- Frame of a bench thermal cycler, in humid room air; 1,500 a year. Datum: x centre line, y backwards, z from bench, in mm.
- Drawer and lid unit each fill 132 between the walls.
- Drawer: a carriage on each wall at y −7.5, z 97.5, M2 holes 13 × 12 apart, on rigid rails. A 4 mm stop screw, right, travels y 68.5 to 11.5.
- Lid: M3, y −12 and 36, z 121. It presses on the drawer with up to 98 N.
- Motor bracket, right: M3, y −33.5 and −14.5, z 60.5.
- Sensors, left: M3, y 23 and −34, z 76.5; pegs at z 85.5; bodies 6.4 wide, against the wall up to z 91.
- Back, y 83.8: 60 mm fan, z 65; duct, x ±42; housing, x ±41, z 102; sockets, x −50, −11, 24.
- Floor: board, underside z 14, held at (−55, −31), (44, −31), (±57, 30), (−36, 72), (42, 74); housing at (±45, −65); 8 mm feet; air inlet in front; drawer front's screws, driven from below through the floor, at (±20, −43).

Drawer, lid and fan must keep their places to one another while the lid loads the drawer with up to 98 N. One 1.5 mm galvanised sheet, laser-cut with back and sides folded up, does this without a tool, which suits 1,500 a year. The lid's force closes through the side walls, from its screws to the carriages.

Two rigid rails do not forgive an error in the folded width. The left carriage therefore sits on a tongue 75 mm long and 17 mm high, cut free on three sides. The rail keeps the carriage parallel, so over the 57.5 mm from root to nearest screws the tongue gives sideways at 12 × 210,000 × 4.8 / 57.5³ = 64 N/mm, and 0.3 mm of error costs about 19 N. Downwards it stays stiff: half the lid's force, 64 mm from the root, gives 49 × 64 / 72 = 44 MPa there.

With a straight lower edge the tongue could not give inwards: it would meet the body of the sensor at y 23, which would cover its lowest 2 mm. The edge therefore has a notch from y 19 to 27, up to z 91.5, which clears the body by 0.5 mm above and 0.8 mm on each side. The 14.5 mm of height left there bear 49 × 34.5 / 53 = 32 MPa, less than the root. Sideways the notch lies near the middle of the 57.5 mm, where the tongue bends least, so the 64 N/mm stay.

The right wall has a 61 mm slot. Its ends stop the 4 mm screw after 57 mm. Eleven slots in the floor let air in.

CAD program (build123d, mm):

```python
"""Chassis."""

import math
from build123d import *

SIDES = (-1, 1)
CUT = Mode.SUBTRACT
M3_CLEAR = 3.4
CLINCH_D = 4.2
FOOT_SCREWS = [(s * 45, -65) for s in SIDES]
BACK_SCREWS = [(s * 41, 102) for s in SIDES]
BLOCK_Y, STROKE = -5, 57  # the back row of wells comes clear of the housing
PLATE_W = 116
PLATE_Z = 92
BOARD_T = 1.6
FRONT_SCREWS = [(s * 20, -38) for s in SIDES]
RAIL_Z = 97.5
GUIDE_H = 8
CARRIAGE_Y = -7.5
CARRIAGE_HOLES = [(s * 6.5, t * 6) for s in SIDES for t in SIDES]
STOP_Y = 73.5
FLAG_Y = 28
FLAG_Z = 85.5
PINION_Y = -24
DRIVE_Z = 70.5
BRACKET_SCREWS = [(s * 9.5, -10) for s in SIDES]
SHEET, BEND_R, FLOOR_Z, STANDOFF = 1.5, 1.5, 8, 6
INSIDE_X = PLATE_W / 2 + GUIDE_H
OUTSIDE_X = INSIDE_X + SHEET
SIDE_FRONT, SIDE_TOP, REAR_Y, REAR_TOP, REAR_W = -40, 127, 83.8, 107, 126
NOSE = [(62, -52), (55, -73)]
MAIN_Z = FLOOR_Z + STANDOFF
TRAY_POSTS = [(-55, -31), (44, -31)]
MAIN_SCREWS = [*TRAY_POSTS, (-57, 30), (57, 30), (-36, 72), (42, 74)]
INLET_X = -50
SERIAL_X = -11
NETWORK_X = 24
PORTS = [(INLET_X, 7, 16, 16), (SERIAL_X, 6.5, 32, 14), (NETWORK_X, 7, 18, 15)]  # x, height over the board, size
FAN_HOLES = 50
FAN_Z = 65
DUCT_EAR_X = 42
SIDE_WINDOWS, TONGUE_L, TONGUE_H = [(-10, 30), (56, 30)], 75, 17
FORK_SCREW = 9
DRAWER_FORKS = [BLOCK_Y + FLAG_Y, BLOCK_Y + FLAG_Y - STROKE]
LOOP_TIES, SENSOR_TIE = {-1: (16, 56), 1: (16, 68)}, (-14, 58)  # cable ties on the side walls: y, z
REAR_TIES = [(x, z) for x in (-55, 55) for z in (50, 88)]
DECK_FRONT = -18
DECK_BACK = 46
DECK_SCREWS = [(y, 121) for y in (-12, 36)]


def bend(length):
    """A right-angle bend along y, about the origin, from -z round to +x."""
    with BuildPart() as corner:
        with BuildSketch(Plane.XZ):
            Circle(BEND_R + SHEET)
            Circle(BEND_R, mode=CUT)
            Rectangle(5, 5, align=(Align.MIN, Align.MAX), mode=Mode.INTERSECT)
        extrude(amount=length / 2, both=True)
    return corner.part


BEND = BEND_R + SHEET  # from a bend's outer corner to the flat


def chassis_floor():
    half = [(OUTSIDE_X - BEND, REAR_Y - BEND), (OUTSIDE_X - BEND, SIDE_FRONT), (OUTSIDE_X - BEND - 2, SIDE_FRONT), *NOSE]
    with BuildSketch() as floor:
        Polygon(*[(-x, y) for x, y in half], *half[::-1], align=None)
        with Locations((0, -59.5)), GridLocations(7, 0, 11, 1):  # air inlet
            SlotOverall(22, 5, rotation=90, mode=CUT)
        for places, d in ((MAIN_SCREWS, 4.2), (FOOT_SCREWS, 3.8), ([(x, y + BLOCK_Y) for x, y in FRONT_SCREWS], 7)):
            with Locations(places):
                Circle(d / 2, mode=CUT)
    return floor.sketch


def chassis_side(side):
    low, back = FLOOR_Z + BEND, REAR_Y - BEND
    holes = [([(CARRIAGE_Y + y, RAIL_Z + z) for y, z in CARRIAGE_HOLES], 2.4), (DECK_SCREWS, 3.8)]
    if side > 0:
        holes += [([(PINION_Y + y, DRIVE_Z + z) for y, z in BRACKET_SCREWS], M3_CLEAR)]
    else:
        holes += [([(y, FLAG_Z - FORK_SCREW) for y in DRAWER_FORKS], CLINCH_D), ([(y, FLAG_Z) for y in DRAWER_FORKS], 2.2)]
    with BuildSketch() as wall:
        Polygon((SIDE_FRONT, low), (back - 1, low), (back - 1, REAR_TOP), (DECK_BACK, SIDE_TOP), (DECK_FRONT, SIDE_TOP), (SIDE_FRONT, PLATE_Z), align=None)
        with Locations([Location(LOOP_TIES[side], 90)] + [Location(SENSOR_TIE)] * (side < 0)), GridLocations(5, 0, 2, 1):
            Rectangle(2, 4, mode=CUT)
        with Locations(SIDE_WINDOWS):  # let air in over the main board, and bare its fuse and plugs
            RectangleRounded(24, 20, 3, mode=CUT)
        if side > 0:  # the slot's ends stop the drawer
            with Locations((BLOCK_Y + STOP_Y - STROKE / 2, RAIL_Z)):
                RectangleRounded(STROKE + 4, 5.5, 1, mode=CUT)
        else:  # this carriage floats: its tongue gives sideways by what the folded width is off
            with Locations((CARRIAGE_Y - 11 + TONGUE_L, RAIL_Z)):
                Rectangle(TONGUE_L + SHEET, TONGUE_H + 2 * SHEET, align=(Align.MAX, Align.CENTER), mode=CUT)
                Rectangle(TONGUE_L, TONGUE_H, align=(Align.MAX, Align.CENTER))
            with Locations((DRAWER_FORKS[0], FLAG_Z + 6)):  # notch: the tongue passes the sensor's body, 0.5 below
                Rectangle(8, 3, align=(Align.CENTER, Align.MAX), mode=CUT)
        for places, d in holes:
            with Locations(places):
                Circle(d / 2, mode=CUT)
    return wall.sketch


def chassis_rear():
    with BuildSketch() as wall:
        with Locations((0, FLOOR_Z + BEND)):
            Rectangle(REAR_W - 2, REAR_TOP - FLOOR_Z - BEND, align=(Align.CENTER, Align.MIN))
        for x in range(-24, 25, 6):  # grille
            with Locations((x, FAN_Z)):
                SlotOverall(round(2 * math.sqrt(28.5 ** 2 - x ** 2)), 4.4, rotation=90, mode=CUT)
        with Locations((0, FAN_Z)):
            with GridLocations(FAN_HOLES, FAN_HOLES, 2, 2):
                Circle(2.6, mode=CUT)
            with GridLocations(2 * DUCT_EAR_X, 0, 2, 1):
                Circle(M3_CLEAR / 2, mode=CUT)
        with Locations(BACK_SCREWS):
            Circle(CLINCH_D / 2, mode=CUT)
        for x, z, w, h in PORTS:
            with Locations((x, MAIN_Z + BOARD_T + z)):
                RectangleRounded(w, h, 1, mode=CUT)
        with Locations(REAR_TIES), GridLocations(5, 0, 2, 1):
            Rectangle(2, 4, mode=CUT)
    return wall.sketch


length = REAR_Y - BEND - 1 - SIDE_FRONT
with BuildPart() as chassis:
    for plane, face in ((Plane.XY.offset(FLOOR_Z), chassis_floor()), (Plane.XZ.offset(-REAR_Y), chassis_rear()),
                        (Plane.YZ.offset(-OUTSIDE_X), chassis_side(-1)), (Plane.YZ.offset(INSIDE_X), chassis_side(1))):
        with BuildSketch(plane):
            add(face)
        extrude(amount=SHEET)
    for s in SIDES:
        add(Location((s * (OUTSIDE_X - BEND), SIDE_FRONT + length / 2, FLOOR_Z + BEND), 90 - 90 * s) * bend(length))
    add(Location((0, REAR_Y - BEND, FLOOR_Z + BEND), 90) * bend(REAR_W - 2))

result = chassis.part
```
